In a coffee percolator a 435 W heater stands up from the pot's flat floor. This part covers it, traps a little water that boils within about 60 s, and sends it up a tube; then it must let the next charge in. From the floor, on the axis: the heater is 28 mm across and, with its bolt end, 38.5 mm high, and its flange is 43 mm across and up to 5 mm high at the root. The floor is free to radius 45 mm, and a basket hangs 97 mm up. The tube, 8 mm outside with a 6.4 mm bore, is to be fixed into the top and carries the basket, about 1.5 N. The user lifts the part out for washing and drops it back over the heater by feel. It lives in boiling water; 50,000 are made yearly.

The less water it traps, the sooner it boils, so the bell follows the heater closely. I draw it from 0.6 mm aluminium 3003 in four steps, with one anneal. The upper part is 34 mm across, 2.4 mm clear of the heater all round, and the top is 44 mm up. Below 28 mm it opens as a cone to pass the flange. The bell holds about 23 mL round the heater.

The shape also helps the user. The narrow part is guided on the heater before the mouth reaches the flange, so the bell finds its place. A flat rim, 58 mm across, stands on the floor.

One 3 mm hole, 7 mm up in the cone, lets water back in. Its area is 7 mm² against 32 mm² in the tube, so most of the charge goes up. There is no valve to stick or scale up. An 8.2 mm hole in the top takes the tube.

The model, in OpenSCAD:

```openscad
// Pump bell. It traps a little water round the heater; the port refills it after each perk.

$fn = 192;
eps = 0.01;

SLIP = 0.2;
BELL_R = 17;
BELL_H = 44;
BELL_T = 0.6;
BELL_FOOT_R = 29;
PORT_D = 3;
PORT_Z = 7;
BELL_KNEE = 28;  // the heater guides the bell before its mouth reaches the flange
BELL_MOUTH_R = 24.5;
PORT_X = BELL_MOUTH_R - (BELL_MOUTH_R - BELL_R) * PORT_Z / BELL_KNEE;
STEM_D = 8;
BELL_PATH = [
    [BELL_FOOT_R, BELL_T],
    [BELL_MOUTH_R, BELL_T, 2],
    [BELL_R, BELL_KNEE, 8],
    [BELL_R, BELL_H, 6],
    [0, BELL_H]
];

// The point set t to the left of p, and moved along the heading.
function place(p, heading, t, along = 0) = [
    p[0] + along * cos(heading) - t * sin(heading),
    p[1] + along * sin(heading) + t * cos(heading)
];

// The line through the points, set t to the left; a third number rounds that corner.
function rounded_line(path, t = 0) =
    let (
        last = len(path) - 1,
        headings = [
            for (i = [0:last - 1])
                atan2(path[i + 1][1] - path[i][1], path[i + 1][0] - path[i][0])
        ]
    )
    [
        place(path[0], headings[0], t),
        for (i = [1:last - 1])
            let (
                before = headings[i - 1],
                turn = headings[i] - before,
                r = path[i][2],
                setback = r * tan(abs(turn) / 2),
                side = sign(turn) * r,
                centre = place(path[i], before, side, -setback),
                steps = ceil($fn * abs(turn) / 360)
            )
            for (k = [0:steps])
                place(centre, before + turn * k / steps, t - side),
        place(path[last], headings[last - 1], t)
    ];

// A round sheet-metal wall of thickness t.
module drawn(path, t) {
    outside = rounded_line(path);
    inside = rounded_line(path, t);
    rotate_extrude()
        polygon(concat(outside, [for (i = [len(inside) - 1:-1:0]) inside[i]]));
}

module port() {
    translate([PORT_X, 0, PORT_Z])
        rotate([0, 90, 0])
            cylinder(d = PORT_D, h = PORT_D, center = true);
}

module bell() {
    difference() {
        drawn(BELL_PATH, BELL_T);
        translate([0, 0, BELL_H - BELL_T - eps])
            cylinder(d = STEM_D + SLIP, h = BELL_T + 2 * eps);
        port();
    }
}

bell();
```
